- Closes the rear and the underside of a robot's connection box.
- Datum: the box's lower rear edge at mid-width. Heights go up from it, y to the left seen from behind, depth forward.
- Two side trays, 580 mm apart over their outsides, offer M6 threads in their rear flanges at y = ±268, heights 27 and 167. They end at height 191.
- Three plates screw on from behind, centred at height 109: two of 180 x 150 mm at y = 168 and -30, one of 124 x 150 mm at y = -196. Their M5 screws sit 9 mm inside the plates' edges. Connectors and hands need openings behind them.
- An air unit of about 1.4 kg hangs on two M6 at y = 47 and 83, height 19.
- An M6 earth point is needed inside, at y = -120, depth 130.
- The robot's casting begins at depth 270.
- Damp hall; 1,000 a year.

Rear wall and floor could be two sheets, but then they would need a joint along 580 mm. One sheet of 3 mm DC01 with a single fold gives both, and the fold stiffens the edge beside the air unit.

- The wall is 191 mm high, level with the side trays. The floor runs 255 mm forward and stops 15 mm short of the casting, so a rough cast face can't foul it.
- Each window is 36 mm smaller than its plate both ways. That leaves an 18 mm lap all round, with the screw in its middle.
- The plates' twelve M5 threads and the three M6 threads are pressed-in nuts. They can be tightened from one side, and no one has to hold a nut inside the box.
- The four holes to the side trays are plain, 6.6 mm.

The laser cuts windows and holes with the outline, so no press tool is needed for 1,000 a year. Powder coating protects the steel; the earth point stays bare.

CAD program (build123d, mm):

```python
"""Box wall. The rear wall and the floor of the connection box.

x runs forward, y to the left and z up. The brief's datum, the lower rear edge at mid-width, lies at (-690, 0, 3).
"""

import math
from typing import NamedTuple
from build123d import *

class Facing(NamedTuple):
    """The way that a face looks. Places on it are (x, y), (y, z) or (x, z); its level is the third coordinate."""
    plane: Plane
    out: int
    sense: int = 1

    @property
    def normal(self):
        return self.plane.z_dir * self.sense * self.out

    def point(self, level, at=(0, 0)):
        return self.plane.from_local_coords((*at, self.sense * level))

    def seat(self, level, at=(0, 0), x_dir=None):
        return Location(Plane(self.point(level, at), x_dir or self.plane.x_dir, self.normal))

    def sketch(self, level):
        return self.plane.offset(self.sense * level)


TOP = Facing(Plane.XY, 1)
FRONT, REAR = Facing(Plane.YZ, 1), Facing(Plane.YZ, -1)
LEFT = Facing(Plane.XZ, 1, -1)


class Holes(NamedTuple):
    """Like holes in one face. kind: through, blind, tap, tap through, ream or ream through. lead: metal above the level."""
    face: Facing
    level: float
    at: list
    d: float
    depth: float
    kind: str = "through"
    lead: float = 0


def polar(radius, angle, centre=(0, 0)):
    return centre[0] + radius * math.cos(math.radians(angle)), centre[1] + radius * math.sin(math.radians(angle))


def corners(wide, high, centre=(0, 0)):
    return [(centre[0] + a * wide / 2, centre[1] + b * high / 2) for a, b in ((1, 1), (-1, 1), (-1, -1), (1, -1))]


DRILL_POINT = 118
G_HALF, G_QUARTER, G_EIGHTH = 20.955, 13.157, 9.728  # ISO 228 pipe threads
PITCH = {3: 0.5, 4: 0.7, 5: 0.8, 6: 1, 8: 1.25, 10: 1.5, 12: 1.75, 16: 2, 20: 2.5, 24: 3, 27: 2, 48: 2, G_HALF: 1.814, G_QUARTER: 1.337, G_EIGHTH: 0.907}
CLEAR = {3: 3.4, 4: 4.5, 5: 5.5, 6: 6.6, 8: 9, 10: 11, 12: 13.5, 16: 17.5, 20: 22, 24: 25}
CLINCH = {4: (5.4, 7.9, 2), 5: (6.4, 8.7, 2), 6: (8.7, 11, 4)}  # self-clinching nuts: hole, body, height
BOX_FRONT, BOX_REAR, BOX_WIDTH, BOX_BOTTOM, BOX_TOP = -420, -690, 580, 6, 194
WALL_SCREW_Y = 268
BOX_SCREW_Z = (30, 56)
SHEET, SHEET_BEND = 3, 4
BOX_SIDE = (BOX_FRONT - BOX_REAR - SHEET, BOX_TOP - BOX_BOTTOM)
BOX_MIDDLE = (BOX_TOP + BOX_BOTTOM) / 2
BOX_FLOOR_LENGTH = 255
BLANK_PLATE, SOCKET_PLATE, PLATE_Z = (180, 150), (124, 150), 112
BLANK_PLATE_Y, SOCKET_PLATE_Y, PLATE_LAP = (168, -30), -196, 9
WALL_SCREWS = corners(2 * WALL_SCREW_Y, 2 * (BOX_MIDDLE - BOX_SCREW_Z[0]), (0, BOX_MIDDLE))
EARTH_AT = (-560, -120)
AIR_SCREWS = [(47, 22), (83, 22)]


def seats(face, level, places):
    return [face.seat(level, at) for at in places]


def tap_drill(d):
    return round(round((d - PITCH[d]) / 0.05) * 0.05, 2)


def cut_holes(patterns):
    """Drills, reams and taps the piece that is being built."""
    cutters = []
    for holes in patterns:
        points = [(0, holes.lead), (holes.d / 2, holes.lead), (holes.d / 2, -holes.depth)]
        if holes.kind == "tap":
            points += [(tap_drill(holes.d) / 2, -holes.depth - run_out) for run_out in (0, 2 * PITCH[holes.d])]
        pointed = holes.kind in ("ream", "blind")
        if pointed:
            points[-1] = (holes.d / 2, -holes.depth - 1)
        point = points[-1][0] / math.tan(math.radians(DRILL_POINT / 2)) if pointed else 0
        cutter = spun([*points, (0, points[-1][1] - point)])
        cutters += [place * cutter for place in seats(holes.face, holes.level, holes.at)]
    if cutters:
        add(cutters, mode=Mode.SUBTRACT)


def spun(profile, blend=0):
    """A body of revolution about z from (radius, z) points; blend rounds the corners between its two end faces."""
    with BuildPart() as body:
        with BuildSketch(Plane.XZ) as half:
            with BuildLine():
                Polyline(*profile, close=True)
            make_face()
            if blend:
                ends = (profile[0][1], profile[-1][1])
                fillet([v for v in half.vertices() if v.X > 1 and min(abs(v.Y - z) for z in ends) > 0.1], blend)
        revolve(axis=Axis.Z)
    return body.part


def slab(outline, face, start, end, edge=0):
    """An outline drawn on a face and extruded between two levels; edge, if given, rounds both rims."""
    with BuildPart() as body:
        with BuildSketch(face.sketch(start)):
            add(outline)
        extrude(amount=end - start, dir=face.normal * face.out)
        if edge:
            ends = body.faces().sort_by(Axis((0, 0, 0), face.normal))
            fillet([*ends[0].edges(), *ends[-1].edges()], edge)
    return body.part


def patch(at, wide, high, radius):
    with BuildSketch() as outline:
        with Locations(at):
            RectangleRounded(wide, high, radius)
    return outline.sketch


def bent_strip(first, second, thick, radius, angle=90):
    """The section of a sheet with one bend. The outer faces meet at the origin; one leg runs along +x, the other at the angle."""
    inner = (thick / math.tan(math.radians(angle / 2)), thick)
    end = polar(second, angle)
    with BuildSketch() as section:
        Polygon((0, 0), (first, 0), (first, thick), inner, polar(thick, angle - 90, end), end, align=None)
        fillet(section.vertices().sort_by_distance((*inner, 0))[0], radius)
        fillet(section.vertices().sort_by_distance((0, 0, 0))[0], radius + thick)
    return section.sketch


def plate_screws(size, at=(0, 0)):
    return corners(size[0] - 2 * PLATE_LAP, size[1] - 2 * PLATE_LAP, at)


BOX_PLATES = [*[(BLANK_PLATE, (y, PLATE_Z)) for y in BLANK_PLATE_Y], (SOCKET_PLATE, (SOCKET_PLATE_Y, PLATE_Z))]
PLATE_SCREWS = [place for size, at in BOX_PLATES for place in plate_screws(size, at)]
BOX_WALL_HOLES = [Holes(REAR, BOX_REAR, WALL_SCREWS, CLEAR[6], SHEET), Holes(REAR, BOX_REAR, PLATE_SCREWS, CLINCH[5][0], SHEET),
                  Holes(REAR, BOX_REAR, AIR_SCREWS, CLINCH[6][0], SHEET), Holes(TOP, BOX_BOTTOM, [EARTH_AT], CLINCH[6][0], SHEET)]


def box_windows():
    return [patch(at, wide - 4 * PLATE_LAP, high - 4 * PLATE_LAP, 6) for (wide, high), at in BOX_PLATES]


with BuildPart() as wall:
    with Locations((BOX_REAR, 0, BOX_BOTTOM - SHEET)):
        add(slab(bent_strip(BOX_FLOOR_LENGTH, BOX_SIDE[1] + SHEET, SHEET, SHEET_BEND), LEFT, -BOX_WIDTH / 2, BOX_WIDTH / 2))
    with BuildSketch(FRONT.sketch(BOX_REAR)):
        add(box_windows())
    extrude(amount=SHEET, mode=Mode.SUBTRACT)
    cut_holes(BOX_WALL_HOLES)

result = wall.part
```
